Five leads cross the shoulder of a robot arm in one braided sleeve, 15 mm across. Inside the clamp, a cuff of glue-lined shrink tube bonds the sleeve to the leads. On one side they hang in a free loop, which flexes and twists as the arm swings through half a turn. I need the seat that fixes the bundle to the moving link where the loop begins.

The link's back is flat aluminium with two M4 threads, 9 mm deep and 28 mm apart. Midway between them, and square to the line that joins them, runs the bundle. Its centre line is 25 mm off the link. A separate cap with a matching half-round groove closes over the bundle's outer half and is held by the same two screws.

The bundle must not slip or turn. Where it leaves for the loop it may not bend tighter than 60 mm radius. The loop is laid so that it leaves the clamp nearly straight. The pull is under 5 N. Indoors; one a year.

The bundle's centre line sets the height: a block 25 mm high, parted exactly on that line, with a half-round groove along its top. The groove is sized for a 14.3 mm bore, so the closed clamp squeezes the 15 mm sleeve by 0.7 mm and stops it slipping or turning.

Towards the loop, the last 10 mm of the groove flares on a 60 mm radius, to about 16 mm across. That curve turns through 9.6°. Up to that angle the leads roll onto it and don't bend over an edge, which is enough for a loop that leaves nearly straight. The other end has only a small lead-in.

The block is 40 mm wide and 28 mm long. Two 4.5 mm holes on 28 mm leave 4.6 mm of wall beside the groove.

I print it in PA12 powder. The flare costs nothing extra that way, a single piece needs no mould, and nylon is kind to the braid.

CAD program (CadQuery, mm):

```python
"""Link clamp."""

from math import sqrt
import cadquery as cq

CLEARANCE = {3: 3.4, 4: 4.5, 5: 5.5, 6: 6.6, 8: 9, 10: 11}
CLIP_SCREW = 4


class CLAMP:
    bore = 14.3
    width = 40
    tail = 8
    nose = 20
    corner = 3
    flare = 10
    flare_radius = 60
    lead_in = 1
    screws = 28  # at both ends of that loop


class LINK_CLAMP:
    height = 25


CLAMP_SCREWS_AT = [(0, side * CLAMP.screws / 2) for side in (1, -1)]

clamp = LINK_CLAMP

bore, run = CLAMP.bore / 2, 3
tail, nose, throat = -CLAMP.tail - run, CLAMP.nose + run, CLAMP.nose - CLAMP.flare
mouth = bore + CLAMP.flare_radius - sqrt(CLAMP.flare_radius ** 2 - (nose - throat) ** 2)

channel = (
    cq.Workplane("XY", origin=(0, 0, clamp.height))
    .moveTo(nose, 0)
    .lineTo(tail, 0)
    .lineTo(tail, bore + CLAMP.lead_in)
    .lineTo(run - CLAMP.tail, bore)
    .lineTo(throat, bore)
    .tangentArcPoint((nose, mouth), relative=False)
    .close()
    .revolve(360, (0, 0, 0), (1, 0, 0))
)

half = (
    cq.Workplane("XY")
    .center((CLAMP.nose - CLAMP.tail) / 2, 0)
    .rect(CLAMP.tail + CLAMP.nose, CLAMP.width)
    .extrude(clamp.height)
    .edges("|Z")
    .fillet(CLAMP.corner)
    .faces(">Z")
    .workplane(origin=(0, 0, clamp.height))
    .pushPoints(CLAMP_SCREWS_AT)
    .hole(CLEARANCE[CLIP_SCREW])
    .cut(channel)
)

result = half
```
